Design the lower half of a detachable camera for a toy quadcopter. The 120 g craft lands on it. Datum: the seam with the upper half, z = 0; front is -y.

- Upper half's outline: 30.4 mm wide, from y = -21.5 to a rounded tail at y = 29.5; ahead of y = -12 it narrows to 21.2 mm at the front.
- Circuit board 26 x 37 x 0.8 mm, underside at z = -0.8, with parts 1.8 mm below that; it gives off 0.9 W.
- Three 1.4 mm tapping screws from above, at (±11.2, -8) and (0, 24.6), reach z = -3.8.
- Lens head: 16.4 mm wide, 10 mm high, from 2 mm behind its axis to 5.5 mm ahead, plus a 9 mm nose 1.6 mm long; on 3 mm trunnions at y = -17.3, z = 0, ending at x = ±9.9. It tilts from level to 60 degrees down and must stop there. A 3 x 1 mm O-ring sits on each trunnion, squeezed to 0.85 mm against the head.
- Aerial's soft sleeve, 4.4 mm, along y at x = -18.4; it must not turn. Its 1 mm cable enters the case at y = 19, z = -0.5.
- Fingers grip the case to slide it off.
- Depth: 12 mm at most. 100,000 a year.

Mass hangs low here, so the case is a 0.9 mm ABS shell, 8.6 mm deep, with rounded lower edges for landing. It parts at the seam, and every half-round seat lies in the rim, where the mould forms it without slides.

Two cheeks, 1.6 mm thick, hold the lower half of the trunnions' eyes and the pockets that squeeze the O-rings. The bay between them is open in front and below, so the lens can look down. Behind it a sill at z = -6.6 stops the head at 60 degrees.

Three bosses carry the board at z = -0.8 and take each screw 3 mm deep: 1.9 mm of full thread and its 1.1 mm point. Slots through the floor let the board's heat out.

Half a clip stands out on the -x side. It squeezes the aerial's sleeve by 0.25 mm on the radius and flattens it to 3.1 mm, so it can't turn. On the +x side, a hollow with nine small ribs gives the thumb its grip.

CAD program (FreeCAD, mm):

```python
"""Camera case."""

import math
import FreeCAD as App
import Part
from FreeCAD import Vector

CASE_WALL = 0.9
DRAFT = math.tan(math.radians(0.7))
FIT = 0.1  # play on each side of a moulded seat
GAP = 0.15  # joint line round covers
PILOT = 1.1
BOSS = 3
CAM_DOWN = 8.6
CAM_PLAN = [(10.6, -21.5), (15.2, -12), (15.2, 27.5)]
CAM_TAIL, CAM_TAPER, CAM_EDGE = 29.5, 5, 1.5
CAM_SLOTS = [(4, -6.4, 5.4, 1.9, 90), (7.9, -6.4, 5.4, 1.5, 90), (5.7, 0.6, 7, 1.7, 0), (7.2, 8.9, 8.6, 2.9, 90), (7.4, 21.3, 5.4, 2.7, -8)]  # x, y, length, width, bearing
SCALLOP_RIBS = range(-1, 16, 2)
CAM_SCREWS = [(11.2, -8), (-11.2, -8), (0, 24.6)]
CAM_BOARD_Z = -0.8
HEAD = (16.4, 10, 7.5)
HEAD_Y = -17.3
TRUNNION = 3
CHEEK, CHEEK_T = HEAD[0] / 2 + 0.2, 1.6
HEAD_SILL = (HEAD_Y + 1.8, -6.6)
RING_CORD, RING_GAP = 1, 0.85  # O-ring 3 x 1 on each trunnion, squeezed 15% between head and cheek
AERIAL_X = -18.4
AERIAL_D = 4.4
CLIP_Y = (8, 14)
SQUEEZE, CLIP_FLATS = 0.25, 3.1  # the clip squeezes the aerial's sleeve flat, so that it can't turn
COAX_Y = 19


def block(x0, x1, y0, y1, z0, z1):
    return Part.makeBox(abs(x1 - x0), abs(y1 - y0), abs(z1 - z0), Vector(min(x0, x1), min(y0, y1), min(z0, z1)))


def post(x, y, d, root, tip):
    """A round boss, d across at its tip and drafted toward its root."""
    high = abs(tip - root)
    return Part.makeCone(d / 2 + DRAFT * high, d / 2, high, Vector(x, y, root), Vector(0, 0, tip - root))


def rib(x0, x1, y0, y1, root, tip):
    """A wall or steel blade with these sizes at its tip, drafted toward its root."""
    (x0, x1), (y0, y1) = sorted((x0, x1)), sorted((y0, y1))
    ends = [(DRAFT * abs(tip - root), root), (0, tip)]
    wires = []
    for e, z in ends:
        corners = [(x0 - e, y0 - e), (x1 + e, y0 - e), (x1 + e, y1 + e), (x0 - e, y1 + e), (x0 - e, y0 - e)]
        wires.append(Part.makePolygon([Vector(x, y, z) for x, y in corners]))
    return Part.makeLoft(wires, True, True)


def camera_plan(inset, z):
    """The rounded outline of the case at height z, moved inward by inset."""
    (x0, y0), (x1, y1), (x2, y2) = CAM_PLAN
    front, side = Vector(0, -1, 0), Vector(1, 0, 0)
    flank = Vector(y1 - y0, x0 - x1, 0).normalize()
    rise = CAM_TAIL - y2
    tail_r = (x2 ** 2 + rise ** 2) / (2 * rise)
    tail = Vector(0, CAM_TAIL - tail_r, 0)

    def centre(x, y, r, n1, n2):
        return Vector(x, y, 0) - (n1 + n2) * (r / (1 + n1.dot(n2)))

    last = Vector(x2 - 2.8, tail.y + math.sqrt((tail_r - 2.8) ** 2 - (x2 - 2.8) ** 2), 0)
    rounds = [
        (centre(x0, y0, 2.8, front, flank), 2.8, front, flank),
        (centre(x1, y1, 12, flank, side), 12, flank, side),
        (last, 2.8, side, (last - tail).normalize()),
    ]
    right = [[c + n * (r - inset) + Vector(0, 0, z) for n in (n1, (n1 + n2).normalize(), n2)] for c, r, n1, n2 in rounds]
    left = [[Vector(-p.x, p.y, p.z) for p in reversed(arc)] for arc in reversed(right)]
    arcs = right + [[right[-1][2], Vector(0, CAM_TAIL - inset, z), left[0][0]]] + left
    edges = []
    for arc, following in zip(arcs, arcs[1:] + arcs[:1]):
        edges.append(Part.Arc(*arc).toShape())
        if arc[2].distanceToPoint(following[0]) > 1e-6:
            edges.append(Part.LineSegment(arc[2], following[0]).toShape())
    return Part.Wire(edges)


def camera_body(wall):
    """The case below its seam, solid; with wall, the room in it."""
    high = CAM_DOWN - wall
    taper = high * math.tan(math.radians(CAM_TAPER))
    body = Part.makeLoft([camera_plan(wall, 0), camera_plan(wall + taper, -high)], True, True)
    return body.makeFillet(CAM_EDGE - wall, [e for e in body.Edges if e.CenterOfMass.z < 0.01 - high])


def scallop(wall):
    """The ribbed thumb rest along the lower edge of the case."""
    return Part.makeSphere(27 + wall, Vector(CAM_PLAN[-1][0] + 16.6, 7, -CAM_DOWN - 17.2), Vector(0, 1, 0))


def rim_notches():
    """Half the aerial's seat, half the eyes of the trunnions and their rings, and the way of the aerial's cable."""
    def across(r, half):
        return Part.makeCylinder(r, 2 * half, Vector(-half, HEAD_Y, 0), Vector(1, 0, 0))

    seat = Part.makeCylinder(AERIAL_D / 2 - SQUEEZE, 8, Vector(AERIAL_X, CLIP_Y[0] - 1, 0), Vector(0, 1, 0))
    return [
        seat.common(block(-30, 0, 0, 30, -CLIP_FLATS / 2, CLIP_FLATS / 2)),
        across(TRUNNION / 2 + FIT, CHEEK + CHEEK_T + GAP),
        across(TRUNNION / 2 + RING_CORD + GAP, HEAD[0] / 2 + RING_GAP),
        block(-17, -13, COAX_Y - 0.6, COAX_Y + 0.6, -1.1, 1),
    ]


def head_bay():
    return rib(0.1 - CHEEK, CHEEK - 0.1, -30, HEAD_SILL[0], 1, -CAM_DOWN - 1)


def camera_half():
    """The shell, the bay for the lens head with half its eyes, and half the aerial's clip."""
    clip = AERIAL_D / 2 - SQUEEZE + CASE_WALL + 0.1
    room = camera_body(CASE_WALL)
    for way in (1, -1):
        room = room.cut(rib(way * CHEEK, way * (CHEEK + CHEEK_T), CAM_PLAN[0][1], HEAD_Y + 3.7, -CAM_DOWN, 0))
    for x, y in CAM_SCREWS:
        room = room.cut(post(x, y, BOSS + 0.2, -CAM_DOWN, CAM_BOARD_Z))
    room = room.cut(scallop(CASE_WALL))
    room = room.cut(block(-CHEEK - 0.5, CHEEK + 0.5, HEAD_SILL[0] - 0.5, HEAD_SILL[0] + CASE_WALL + 0.1, -CAM_DOWN, HEAD_SILL[1]))

    barrel = Part.makeCylinder(clip, CLIP_Y[1] - CLIP_Y[0], Vector(AERIAL_X, CLIP_Y[0], 0), Vector(0, 1, 0))
    barrel = barrel.common(block(-30, 0, 0, 30, -5, 0))
    web = block(AERIAL_X, AERIAL_X + 4.5, *CLIP_Y, 1 - clip, 0)
    half = camera_body(0).fuse([barrel, web]).removeSplitter()
    half = half.cut(room)
    for notch in [*rim_notches(), head_bay()]:
        half = half.cut(notch)
    return half


def slot(x, y, length, width, bearing):
    """A round-ended slot through the floor of the case."""
    a, r = (length - width) / 2, width / 2
    outline = Part.Wire([
        Part.LineSegment(Vector(-a, -r, 0), Vector(a, -r, 0)).toShape(),
        Part.Arc(Vector(a, -r, 0), Vector(a + r, 0, 0), Vector(a, r, 0)).toShape(),
        Part.LineSegment(Vector(a, r, 0), Vector(-a, r, 0)).toShape(),
        Part.Arc(Vector(-a, r, 0), Vector(-a - r, 0, 0), Vector(-a, -r, 0)).toShape(),
    ])
    cutter = Part.Face(outline).extrude(Vector(0, 0, CASE_WALL + 0.1))
    cutter.Placement = App.Placement(Vector(x, y, -CAM_DOWN), App.Rotation(Vector(0, 0, 1), bearing))
    return cutter


def make_camera_case():
    case = camera_half().cut(scallop(0))
    skin = camera_body(0.05)
    ribs = []
    for y in SCALLOP_RIBS:
        blade = block(10, 16, y - 0.45, y + 0.45, -CAM_DOWN, -2)
        ribs.append(blade.common(scallop(0.2)).common(skin).cut(scallop(-0.3)))
    case = case.fuse(ribs).removeSplitter()

    floor = (-CAM_DOWN, CASE_WALL + 0.1 - CAM_DOWN)
    cutters = []
    for x, y, length, width, bearing in CAM_SLOTS:
        cutters += [slot(x, y, length, width, bearing), slot(-x, y, length, width, -bearing)]
    window = block(-2, 2, 11.8 - 7.2, 11.8 + 7.2, *floor)
    cutters.append(window.makeFillet(0.8, [e for e in window.Edges if e.BoundBox.ZLength > 0.5]))
    cutters.append(Part.makeCylinder(0.5, CASE_WALL + 0.1, Vector(10.3, -12, -CAM_DOWN)))
    cutters += [Part.makeCylinder(PILOT / 2, CAM_DOWN - CASE_WALL, Vector(x, y, CASE_WALL - CAM_DOWN)) for x, y in CAM_SCREWS]
    for cutter in cutters:
        case = case.cut(cutter)
    return case.removeSplitter()


result = make_camera_case()
Part.show(result)
```
